This is the only control on a wooden desk ornament: a finger presses it to start and presses it again to stop. It passes the finger's push to a latching switch below the wooden top. 400 a year.

Heights are from the top of the released switch plunger.
- Plunger: Ø3, travel 2 mm
- Underside of the wooden top: 2 mm up
- Upper face of the top: 8 mm up
- Hole in the top: Ø10, on the plunger's axis
- Free room under the top: 8 mm radius
- The button stands 2 mm proud when released and never sinks below the surface
- It cannot be pulled out or fall out when the ornament is turned over
- It is touched daily and seen close up, indoors

The height follows at once: 8 mm to the surface plus 2 mm proud makes 10 mm. Full travel then brings the button just flush.

I turn it from brass C360 bar, which cuts cleanly and takes a polish. The stem is Ø9.5 in the Ø10 hole, so it has 0.25 mm all round and keeps moving if the wood shrinks a little. A flange of Ø12 × 1.2 mm at the foot overlaps the hole by 1 mm a side and keeps the button in. Released, the flange sits 0.8 mm below the wood, so the plunger sets the height and the wood does not.

The flange is turned with the stem, so there is nothing to assemble. The top edge has a 0.5 mm chamfer for the finger.

CAD program (CadQuery, mm):

```python
"""Button."""

import cadquery as cq

FOOT_H = 2
TOP = FOOT_H + 70
BUTTON_D = 9.5
BUTTON_PROUD = 2
BUTTON_FLANGE = (12, 1.2)  # keeps the button in the base
SHELF_Z = TOP - 22
SWITCH = 8.5
PLUNGER = (3, 5.5)
BUTTON_Z = SHELF_Z + SWITCH + PLUNGER[1]
BUTTON_H = TOP + BUTTON_PROUD - BUTTON_Z

button = (
    cq.Workplane("XY")
    .circle(BUTTON_D / 2)
    .extrude(BUTTON_H)
    .faces(">Z")
    .edges()
    .chamfer(0.5)
    .union(cq.Workplane("XY").circle(BUTTON_FLANGE[0] / 2).extrude(BUTTON_FLANGE[1]))
)

result = button
```
